This cover keeps chips and fingers off the hoses and cables round a milling spindle, and is the part of the head that the user sees. It rides on a vertical slide. Datum: the slide's centre line, rear face and lower end.
- The slide is 160 mm wide and 20 mm thick. Each side edge has M5 threads 10 mm forward, at heights of 67, 165 and 263 mm.
- A spindle clamp inside reaches 107 mm forward, between heights of 45 and 75 mm.
- Hoses come in from above and bend down to the spindle below a height of 268 mm.
- A touch probe with a 20 mm body swings up across the front. Raised, its axis is 116 mm forward and at most 31 mm high.
- It moves at up to 28 m/min, in chips and ethanol mist.
- Yearly need: 300.

Clamp and probe leave little room between them, and that sets the front's shape. The cover is a U of 1.5 mm steel, laser-cut, folded and powder-coated. It is 163 mm wide outside and 245 mm high. Inside it is 160 mm wide, just as wide as the slide, and the coat takes about 0.15 mm of that, so its sides are sprung apart a little by hand to go over the slide. Top and bottom stay open for the hoses and the spindle.

The front stands 120 mm forward. Carried straight down to its lower edge, at a height of 40 mm, it would touch the raised probe. So the last 41 mm slope back by 10 mm. The edge then clears the probe's body by just under 1 mm, and the sloping sheet still passes about 2.5 mm in front of the clamp. Both gaps are small and should be checked on the first head.

Three screws a side go into the slide's edges, where they can be reached with the spindle in place.

The model, in OpenSCAD:

```openscad
// Head cover, drawn in the whole machine's coordinates: the brief's datum lies at x = -100, y = 675, z = 1165, and forward is -Y.

$fn = 96;

eps = 0.01;
THIN_SHEET = 1.5;
HEAD_X = -100;
SPINDLE_Y = 610;
SLIDE_FACE = SPINDLE_Y + 45;
SLIDE_THICK = 20;
SLIDE_HALF = 80;
HEAD_COVER_FRONT = 555;
HEAD_COVER_Z = [1205, 1450];
CHIN_HEIGHT = 41;  // the foot of the cover's front slopes back
CHIN_SETBACK = 10;
HEAD_COVER_SCREWS = [for (z = [1232, 1330, 1428]) [SLIDE_FACE + SLIDE_THICK / 2, z]];  // (y, z), through both sides
SCREW_HOLE = 6;

half = SLIDE_HALF + THIN_SHEET;
rear = SLIDE_FACE + SLIDE_THICK;
front = HEAD_COVER_FRONT;
low = HEAD_COVER_Z[0];
t = THIN_SHEET;
fold = low + CHIN_HEIGHT;

// The unit normal to the left of the way from a to b.
function inward(a, b) = let (w = (b - a) / norm(b - a)) [-w.y, w.x];

// The arc of radius r at the left-hand bend a, b, c of a sheet with an inner radius of t.
function bend(a, b, c, r, t) =
    let (
        u = inward(a, b),
        v = inward(b, c),
        centre = b + (u + v) * 2 * t / (1 + u * v),
        start = atan2(-u.y, -u.x),
        turn = acos(u * v),
        n = ceil($fn * turn / 360)
    )
    [for (i = [0 : n]) centre + r * [cos(start + turn * i / n), sin(start + turn * i / n)]];

// The section of a bent sheet, from its outer face. All bends turn left and have an inner radius of t.
module sheet_section(corners, t) {
    last = len(corners) - 1;
    near = [
        corners[0],
        for (k = [1 : last - 1]) each bend(corners[k - 1], corners[k], corners[k + 1], 2 * t, t),
        corners[last]
    ];
    far = [
        corners[0] + t * inward(corners[0], corners[1]),
        for (k = [1 : last - 1]) each bend(corners[k - 1], corners[k], corners[k + 1], t, t),
        corners[last] + t * inward(corners[last - 1], corners[last])
    ];
    polygon([each near, for (i = [len(far) - 1 : -1 : 0]) far[i]]);
}

// Extrudes a (y, z) profile along X, to half_width on each side of the head's middle.
module across(half_width) {
    translate([HEAD_X - half_width, 0, 0])
        rotate([90, 0, 90])
            linear_extrude(2 * half_width)
                children();
}

module shell() {
    translate([0, 0, low])
        linear_extrude(HEAD_COVER_Z[1] - low)
            sheet_section([
                [HEAD_X - half, rear],
                [HEAD_X - half, front],
                [HEAD_X + half, front],
                [HEAD_X + half, rear]
            ], t);
}

module chin_cut() {
    across(half + eps)
        polygon([
            [front - eps, low - eps],
            [front + CHIN_SETBACK + t, low - eps],
            [front + CHIN_SETBACK + t, low],
            [front + 3 * t, fold + 2 * t],
            [front - eps, fold + 2 * t]
        ]);
}

module chin() {
    across(half - 3 * t)
        sheet_section([[front, fold + 4 * t], [front, fold], [front + CHIN_SETBACK, low]], t);
}

difference() {
    union() {
        difference() {
            shell();
            chin_cut();
        }
        chin();
    }
    for (p = HEAD_COVER_SCREWS)
        translate([HEAD_X - half - eps, p[0], p[1]])
            rotate([0, 90, 0])
                cylinder(d = SCREW_HOLE, h = 2 * (half + eps));
}
```
